This piece holds patch cords across a 19-inch cabinet and carries a snap-on steel cover. Sizes run forward from the posts' front face and outward from mid-width and mid-height. M6 screws sit at ±232.55 and ±15.875 mm; the rack standard sets a 482.6 x 43.65 mm panel. The cover is 432 mm long, with its inside face at 69 mm. Its two hooks have inner edges at 56 mm forward, ±18.95 mm high, and rise forward and outward at 35° to folds at 59 mm. Windows 12 mm long, centred at ±208 mm, cut the folds from 57 to 61 mm. The cover must snap on by hand, sit without rattle and be stopped lengthwise. Cords of 6 mm, 30 N in all, drop in sideways and leave up or down every 30 mm or closer; 15 mm plugs pass to the rear. Use is indoors, and 50,000 are needed yearly.

One 1 mm DC01 sheet does it all: a floor that runs on into flat ears, and two walls cut into fingers. At this volume it comes from a progressive die and is then powder coated.

Slots 10 mm wide at 26 mm pitch let the cords out. Three 135 x 26 mm openings pass the plugs.

Each middle finger slopes in to a neck, leaving room for the hook, then turns out in a lip that catches 0.85 mm behind the hook's edge. A straight lip would jam on the incoming hook, so a 7.5 mm nose slopes inward at 35° as a ramp. The walls are formed square, and the cover draws them in by 0.6°, which keeps it from rattling.

The end fingers carry longer noses that meet the cover's face at 69 mm. Beside each, a 7 mm tongue stands in the window, 1 mm from its outer end. Reliefs 2.5 mm wide part the walls from the ears, so the folds don't tear.

The model, in FreeCAD:

```python
"""Body, drawn as it sits under the cover: the walls lean in by 0.6°, but are to be formed square."""

import FreeCAD as App
import Part
from FreeCAD import Vector
from math import cos, radians, sin

T = 1
BEND_R = 1  # inside, all bends
CORNER_R = 1
SMALL_R = 0.5  # least corner of a punch
PANEL_W, PANEL_H = 482.6, 43.65
HOLE_PITCH_X, HOLE_PITCH_Z = 465.1, 31.75
HOLE_L, HOLE_W = 10.5, 7
RELIEF_W, RELIEF_DEPTH = 2.5, 2.5
OPENINGS = 3
OPENING_L, OPENING_W = 135, 26
OPENING_PITCH = 141.5
SLOTS = 16
SLOT_W = 10
SLOT_ROOT = 11  # from the plate's face
FINGER_W = 16
SLOPE_ANGLE = 35  # the fingers' slopes and middle noses, the cover's shoulders and hooks
WALL_PRELOAD = 0.6  # degrees by which the cover draws the square walls in: 0.8 mm at the lips with the paint
LIP_ANGLE = 54  # the middle lips catch by 0.85, which the webs of the plate spring back from
END_LIP_ANGLE, END_LIP = 50, 8  # the end lips reach into the cover's folds
NOSE, NOSE_R = 7.5, 2  # long enough to gather a wall that sags under its cords
END_NOSE_W = 5  # the four end noses, square to their lips, run on to the cover's face and are its stop
SLIT = 1  # between nose and tongue, and as far below the nose's bend
TONGUE_W = 7
TONGUE_L = 1.7  # from the start of the nose's bend: the hook passes from the nose to its end without a step
DEPTH = 70
CREST_Y = 59  # the folds between shoulder and hook, level with the plate's edges
MID_R, OUTER_R = BEND_R + T / 2, BEND_R + T
PITCH = FINGER_W + SLOT_W
DUCT_L = SLOTS * PITCH + FINGER_W
INNER_L = DUCT_L - 2 * FINGER_W  # between the end fingers

X, Y, Z = Vector(1, 0, 0), Vector(0, 1, 0), Vector(0, 0, 1)


def way(angle):
    return Vector(0, cos(radians(angle)), sin(radians(angle)))


def meet(point, angle, other, other_angle):
    """Where two lines cross, each given by a point and its angle."""
    across = way(other_angle + 90)
    return point + way(angle) * ((other - point).dot(across) / way(angle).dot(across))


def bend_corner(centre, angle, next_angle):
    """The corner between two legs that bend round a centre below them."""
    return meet(centre + way(angle + 90) * MID_R, angle, centre + way(next_angle + 90) * MID_R, next_angle)


ROOT = Vector(0, T / 2, (PANEL_H - T) / 2)
CREST = bend_corner(Vector(0, CREST_Y, ROOT.z - MID_R), SLOPE_ANGLE, -SLOPE_ANGLE)
SEAT = CREST - Z * ((OUTER_R + T / 2) / cos(radians(SLOPE_ANGLE)))  # centre of a bend that lies in the fold
END_CORNER = bend_corner(SEAT, END_LIP_ANGLE, END_LIP_ANGLE - 90)
END_TIP = meet(END_CORNER, END_LIP_ANGLE - 90, Y * (DEPTH - T - T / 2 * cos(radians(END_LIP_ANGLE))), 90)
NECK = END_CORNER - way(END_LIP_ANGLE) * END_LIP
KNEE = meet(ROOT, -WALL_PRELOAD, NECK, -SLOPE_ANGLE)
CORNER = meet(NECK, LIP_ANGLE, bend_corner(SEAT, LIP_ANGLE, -SLOPE_ANGLE), SLOPE_ANGLE)  # its bend touches the hook
TIP = CORNER + way(-SLOPE_ANGLE) * NOSE
FINGER, END_FINGER = [ROOT, KNEE, NECK, CORNER, TIP], [ROOT, KNEE, NECK, END_CORNER, END_TIP]


def sheet_side(corners, offset):
    """Points along one side of a bent sheet: its start, three on the arc of each bend, its end."""
    legs = [(b - a).normalize() for a, b in zip(corners, corners[1:])]
    normals = [Vector(0, -leg.z, leg.y) for leg in legs]
    points = [corners[0] + normals[0] * offset]
    for corner, normal, next_normal in zip(corners[1:-1], normals, normals[1:]):
        middle = (normal + next_normal).normalize()
        radius = MID_R if normal.cross(next_normal).x > 0 else -MID_R  # positive for a bend to the left
        centre = corner + middle * (radius / middle.dot(normal))
        points += [centre + n * (offset - radius) for n in (normal, middle, next_normal)]
    points.append(corners[-1] + normals[-1] * offset)
    return points


def bent_section(corners):
    left = sheet_side(corners, T / 2)
    right = sheet_side(corners, -T / 2)[::-1]
    edges = []
    for side, next_side in ((left, right), (right, left)):
        for i in range(1, len(side) - 1, 3):
            edges.append(Part.makeLine(side[i - 1], side[i]))
            edges.append(Part.Arc(side[i], side[i + 1], side[i + 2]).toShape())
        edges.append(Part.makeLine(side[-2], side[-1]))
        edges.append(Part.makeLine(side[-1], next_side[0]))
    return Part.Face(Part.Wire(edges))


def channel_section(*corners):
    lower = [Vector(0, c.y, -c.z) for c in reversed(corners)]
    return bent_section([*lower, *corners])


def channel_end():
    """A length of channel with two end fingers; each lip ends in a nose and, beside it, a straight tongue."""
    bend_start = END_CORNER - way(END_LIP_ANGLE) * MID_R
    nose = channel_section(*END_FINGER).extrude(X * END_NOSE_W)
    lip = channel_section(ROOT, KNEE, NECK, bend_start - way(END_LIP_ANGLE) * (2 * SLIT)).extrude(X * FINGER_W)
    # The tongue's foot runs into the lip and the nose
    foot_end = FINGER_W - END_NOSE_W
    tongue_end = SLIT + TONGUE_W
    foot = Part.makePolygon([
        Vector(0, -SLIT / 2),
        Vector(0, 0),
        Vector(-SLIT, 0),
        Vector(-SLIT, -2 * SLIT),
        Vector(foot_end, -2 * SLIT),
        Vector(foot_end, -SMALL_R),
    ])
    outline = Part.Wire([
        *foot.Edges,
        Part.makeCircle(SMALL_R, Vector(foot_end - SMALL_R, -SMALL_R), Z, 0, 90),
        Part.makeLine(Vector(foot_end - SMALL_R, 0), Vector(tongue_end + SMALL_R, 0)),
        Part.makeCircle(SMALL_R, Vector(tongue_end + SMALL_R, SMALL_R), Z, 180, 270),
        Part.makeLine(Vector(tongue_end, SMALL_R), Vector(tongue_end, TONGUE_L - SMALL_R)),
        Part.makeCircle(SMALL_R, Vector(tongue_end - SMALL_R, TONGUE_L - SMALL_R), Z, 0, 90),
        Part.makeLine(Vector(tongue_end - SMALL_R, TONGUE_L), Vector(SLIT + SMALL_R, TONGUE_L)),
        Part.makeCircle(SMALL_R, Vector(SLIT + SMALL_R, TONGUE_L - SMALL_R), Z, 90, 180),
        Part.makeLine(Vector(SLIT, TONGUE_L - SMALL_R), Vector(SLIT, -SLIT / 2)),
        Part.makeCircle(SLIT / 2, Vector(SLIT / 2, -SLIT / 2), Z, 180, 360),
    ])
    tongue = Part.Face(outline).extrude(Z * T).translated(Z * (-T / 2))
    upper_tongue, lower_tongue = [
        tongue.rotated(Vector(0, 0, 0), X, side * END_LIP_ANGLE).translated(
            Vector(END_NOSE_W, bend_start.y, side * bend_start.z)
        )
        for side in (1, -1)
    ]
    return nose.fuse(lip).fuse(upper_tongue).fuse(lower_tongue).removeSplitter()


def slot(centre, length, width, along, depth):
    """A slot with round ends, from the centre of its outline; its depth is a vector."""
    side = depth.cross(along).normalize() * (width / 2)
    straight = along * ((length - width) / 2)
    a, b = centre - straight - side, centre + straight - side
    c, d = centre + straight + side, centre - straight + side
    outline = Part.Wire([
        Part.makeLine(a, b),
        Part.Arc(b, centre + along * (length / 2), c).toShape(),
        Part.makeLine(c, d),
        Part.Arc(d, centre - along * (length / 2), a).toShape(),
    ])
    return Part.Face(outline).extrude(depth)


def rounded_plate(x, z, length, width):
    """A plate with round corners, centred on x and z."""
    plate = Part.makeBox(length, T, width, Vector(x - length / 2, 0, z - width / 2))
    return plate.makeFillet(CORNER_R, [e for e in plate.Edges if e.BoundBox.YLength > T / 2])


# Plate, walls and finger tips
end = channel_end()
right_end = end.translated(X * (INNER_L / 2))
left_end = end.mirror(Vector(0, 0, 0), X).translated(X * (-INNER_L / 2))
body = channel_section(*FINGER).extrude(X * INNER_L).translated(X * (-INNER_L / 2))
body = body.fuse(right_end).fuse(left_end)

# Cable slots through both walls
cable_slots = [
    slot(
        Vector((i - (SLOTS - 1) / 2) * PITCH, SLOT_ROOT + DEPTH / 2, -PANEL_H),
        DEPTH,
        SLOT_W,
        Y,
        Z * (2 * PANEL_H),
    )
    for i in range(SLOTS)
]
body = body.cut(cable_slots).removeSplitter()

# Round corners on the noses
nose_edges = [
    e
    for e in body.Edges
    if e.BoundBox.XLength < 0.001 and any(abs(e.CenterOfMass.y - tip.y) < 0.001 for tip in (TIP, END_TIP))
]
body = body.makeFillet(NOSE_R, nose_edges)

# Ears, each parted from the walls by two bend reliefs
reliefs = [
    rounded_plate(x, z, RELIEF_W, 2 * RELIEF_DEPTH)
    for x in (-(DUCT_L + RELIEF_W) / 2, (DUCT_L + RELIEF_W) / 2)
    for z in (-PANEL_H / 2, PANEL_H / 2)
]
ears = (
    rounded_plate(0, 0, PANEL_W, PANEL_H)
    .cut(reliefs)
    .cut(Part.makeBox(DUCT_L, T, PANEL_H, Vector(-DUCT_L / 2, 0, -PANEL_H / 2)))
)
body = body.fuse(ears).removeSplitter()

# Rack holes and cable openings
rack_holes = [
    slot(Vector(x, 0, z), HOLE_L, HOLE_W, X, Y * T)
    for x in (-HOLE_PITCH_X / 2, HOLE_PITCH_X / 2)
    for z in (-HOLE_PITCH_Z / 2, HOLE_PITCH_Z / 2)
]
openings = [
    slot(Vector((i - (OPENINGS - 1) / 2) * OPENING_PITCH, 0, 0), OPENING_L, OPENING_W, X, Y * T)
    for i in range(OPENINGS)
]
body = body.cut(rack_holes + openings)

result = body
Part.show(result)
```
